A motor's power cable, 7.6 mm thick with four 2.1 mm cores, must turn from a 10.2 mm window in the housing's flat side to run along that side, sealed against dust and splashes. With the window's centre as datum and y along the cable, two M2 screws stand at (10, -2.2) and (-10, 2.2), a round gasket of 16 mm outside and 1 mm thickness is to be squeezed to 0.8, and the housing ends at a joint 6.5 mm behind the centre, along a line turned 18 degrees from square to the cable. The cable is clamped by a nut with an 11 x 0.75 thread, 5.75 mm deep, which presses a 10 mm rubber seal against the elbow's end; 20,000 are needed a year, and no more than 20 mm of height is free.

Glass-filled PA6 is stiff enough to press a gasket between two small screws, and moulding forms box, neck and ears together. The box is 16 mm wide with 2.1 mm walls and stands 16.1 mm off the side, which gives four stiff cores room to turn.

Its base reaches past the housing's joint, where a gasket can't seal. So the chamber's rear side follows the window, 5.1 mm from the centre, and the rim still presses a band 1.1 mm wide on the housing alone. Feet under the ears stop on the metal at 0.8 mm and set the squeeze.

The neck lies 8.6 mm above the side, with an 8 mm bore for the 7.6 mm cable. Its spigot is 5 mm long and begins with a 1.2 mm relief, so that the nut can run up to the shoulder. The thread is chased after moulding, so that no parting line crosses it.

The model, in CadQuery:

```python
"""Power elbow."""

from math import radians, tan
import cadquery as cq

OUTLET_GAP = 0.8
MOULD_DRAFT = 1
EAR_R, EAR_HOLE, SCALLOP_R = 2.7, 2.3, 2.4
POWER_WINDOW = 10.2
POWER_EARS, POWER_EAR_H = [(10, -2.2), (-10, 2.2)], 7
POWER_W, POWER_CORNER_R, POWER_BASE_H, POWER_WALL = 16, 5, 3.6, 2.1
CHAMBER_REAR = POWER_WINDOW / 2  # the chamber's rear side follows the window, so that the rim presses its gasket all round on the housing
POWER_TOP, POWER_SHOULDER_H, POWER_H, POWER_CROWN = 5.7, 12, 16.1, 9.4
NECK_H, NECK_OD, NECK_BORE, SADDLE_END, KEEL_END, KEEL_W, NECK_END = 8.6, 13.2, 8, 9, 14.8, 7, 15.7
SADDLE_LEAN, NECK_BLEND_L = 4, 3
GLAND_THREAD = 11
GLAND_THREAD_L = 5
GLAND_PLAY, GLAND_RELIEF_D, GLAND_RELIEF_L = 0.04, 10, 1.2


def slope(angle, height):
    return height * tan(radians(angle))


def outline(half, rear, top, rear_r, top_r, height):
    """A rectangle from -rear to top with rounded corners, as a wire at the given height."""
    return (
        cq.Workplane("XY", origin=(0, 0, height))
        .moveTo(rear_r - half, -rear)
        .lineTo(half - rear_r, -rear)
        .tangentArcPoint((rear_r, rear_r))
        .lineTo(half, top - top_r)
        .tangentArcPoint((-top_r, top_r))
        .lineTo(top_r - half, top)
        .tangentArcPoint((-top_r, -top_r))
        .lineTo(-half, rear_r - rear)
        .tangentArcPoint((rear_r, -rear_r))
        .close()
        .val()
    )


def power_plan(wall, lean, height):
    """The power elbow's box seen from above; with a wall, the chamber inside it. Lean is what the draft takes off."""
    half, top = POWER_W / 2 - wall - lean, POWER_TOP - wall - lean
    rear, corner = (CHAMBER_REAR - lean, CHAMBER_REAR - lean) if wall else (half, POWER_CORNER_R - lean)
    return outline(half, rear, top, corner, 1, height)


def power_box(wall):
    """The box with its bevelled crown; with a wall, the chamber inside it."""
    shoulder, crown = POWER_SHOULDER_H - wall / 2, POWER_CROWN / 2 - wall / 2
    top = outline(crown, crown, crown - wall * 0.6, 2, 0.8, POWER_H - wall)
    sections = [power_plan(wall, 0, OUTLET_GAP), power_plan(wall, slope(MOULD_DRAFT, shoulder), shoulder), top]
    return cq.Workplane(obj=cq.Solid.makeLoft(sections, True))


def neck_bore():
    end = NECK_END + GLAND_THREAD_L
    return cq.Workplane(
        obj=cq.Solid.makeCone(
            NECK_BORE / 2 + slope(0.5, end), NECK_BORE / 2, end - 2, cq.Vector(0, end, NECK_H), cq.Vector(0, -1, 0)
        )
    )


def ear(at, height):
    """A screw ear on the side of an elbow, with a foot that limits the gasket's squeeze."""
    x, y = at
    foot = cq.Workplane("XY", origin=(x, y, 0)).circle(EAR_R - 0.5).extrude(OUTLET_GAP)
    return (
        cq.Workplane("XY", origin=(0.75 * x, y, OUTLET_GAP))
        .slot2D(0.5 * abs(x) + 2 * EAR_R, 2 * EAR_R)
        .extrude(height - OUTLET_GAP, taper=MOULD_DRAFT)
        .union(foot)
    )


def arch(radius, top, y):
    """A round-topped section that stands on the gasket."""
    foot = radius + slope(MOULD_DRAFT, top - radius - OUTLET_GAP)
    return (
        cq.Workplane("XZ", origin=(0, y, 0))
        .moveTo(-radius, top - radius)
        .lineTo(-foot, OUTLET_GAP)
        .lineTo(foot, OUTLET_GAP)
        .lineTo(radius, top - radius)
        .threePointArc((0, top), (-radius, top - radius))
        .close()
        .val()
    )


half, neck = POWER_W / 2, NECK_OD / 2
elbow = power_box(0)

# Base, saddle and keel under the neck
for width, height, end in ((half, POWER_BASE_H, SADDLE_END + 1), (neck, NECK_H, SADDLE_END + 1)):
    draft = slope(MOULD_DRAFT, height - OUTLET_GAP)
    foot = width + (draft if width == neck else 0)
    section = [(-foot, OUTLET_GAP), (foot, OUTLET_GAP), (foot - draft, height), (draft - foot, height)]
    elbow = elbow.union(cq.Workplane("XZ", origin=(0, 3, 0)).polyline(section).close().extrude(3 - end))
elbow = elbow.cut(
    cq.Workplane("YZ")
    .polyline([
        (SADDLE_END, OUTLET_GAP),
        (KEEL_END, OUTLET_GAP),
        (KEEL_END, NECK_H),
        (SADDLE_END + slope(SADDLE_LEAN, NECK_H - OUTLET_GAP), NECK_H),
    ])
    .close()
    .extrude(POWER_W, both=True)
)
keel = (
    cq.Workplane(cq.Plane(origin=(0, (KEEL_END + POWER_TOP) / 2, NECK_H / 2), xDir=(1, 0, 0), normal=(0, 0, -1)))
    .rect(KEEL_W, KEEL_END - POWER_TOP)
    .extrude(NECK_H / 2 - OUTLET_GAP, taper=MOULD_DRAFT)
)
elbow = elbow.union(keel)

# Neck and threaded spigot for the gland nut
relief_end = NECK_END + GLAND_RELIEF_L
for size, start, end in (
    (NECK_OD, 3, NECK_END),
    (GLAND_RELIEF_D, NECK_END, relief_end),
    (GLAND_THREAD - GLAND_PLAY, relief_end, NECK_END + GLAND_THREAD_L),
):
    elbow = elbow.union(cq.Workplane("XZ", origin=(0, start, NECK_H)).circle(size / 2).extrude(start - end))

# Blend from the crown into the neck
blend = ((POWER_H - NECK_H - 0.1, POWER_CROWN / 2 - 0.1), (neck - 0.1, POWER_CROWN / 2 + NECK_BLEND_L))
elbow = elbow.union(
    cq.Workplane(obj=cq.Solid.makeLoft([arch(radius, NECK_H + radius, y) for radius, y in blend], True))
)

for at in POWER_EARS:
    elbow = elbow.union(ear(at, POWER_EAR_H))
elbow = elbow.cut(cq.Workplane("XY").pushPoints(POWER_EARS).circle(EAR_HOLE / 2).extrude(POWER_H))
for x, y in POWER_EARS:
    scallop = cq.Solid.makeCone(SCALLOP_R, SCALLOP_R + 0.2, POWER_H - POWER_EAR_H, cq.Vector(x, y, POWER_EAR_H))
    elbow = elbow.cut(cq.Workplane(obj=scallop))
elbow = elbow.cut(cq.Workplane("XY").circle(half + 0.1).extrude(OUTLET_GAP))
elbow = elbow.cut(power_box(POWER_WALL)).cut(neck_bore())

result = elbow
```
